- A loose pad between the tip of a clamping screw and the part that it holds. A tool grinder has four, so 1,200 are needed a year.
- It slides down M8 threads, which are 6.65 mm at their narrowest.
- It presses on one of these: a steel gib, in a flat 8.2 mm dimple; a ground post of 80 mm diameter; a bearing spacer of 45 mm diameter; the floor of a groove round that post, 7 mm wide and 2 mm deep.
- Clamping force: 50 N on a 60 mm lever gives 50 × 60 / (0.2 × 8) = 1,900 N.
- In the groove it also keeps the post from rising. Winding the head down on its stop, with 50 N on a 125 mm handwheel, can lift it with 50 × 62.5 / (7.5 × 0.2), about 2,000 N.
- The post and the spacer move again after each release and must not be scored.
- Oil and some abrasive dust.

A steel screw tip would turn on the ground post and score it. A brass pad is softer than every face it meets, beds itself to the round ones, and lets the screw turn on its back.

It is turned from C360 rod, 6.6 mm in diameter, so it just passes an M8 thread. In the post's 7 mm groove that leaves 0.2 mm a side.

The length is 6 mm. With 2 mm in the groove, 4 mm stays guided in the thread. If the post is pulled upward, the pad is sheared across its full section: 2,000 / 34 = 59 MPa, which brass carries.

Both ends have a 0.66 mm chamfer, so it goes in either way round. The flat left is 5.3 mm across, and full clamping presses it with 1,900 / 22 = 86 MPa.

The part in FreeCAD (millimetres):

```python
"""Lock pad."""

import FreeCAD as App
import Part
from FreeCAD import Vector

Z = Vector(0, 0, 1)
ORIGIN = Vector(0, 0, 0)
PAD_D = 6.6
PAD_L = 6

d = PAD_D
long = PAD_L

pin = Part.makeCylinder(d / 2, long, ORIGIN, Z)
pin = pin.makeChamfer(d / 10, [e for e in pin.Edges if isinstance(e.Curve, Part.Circle)])

result = pin
Part.show(result)
```
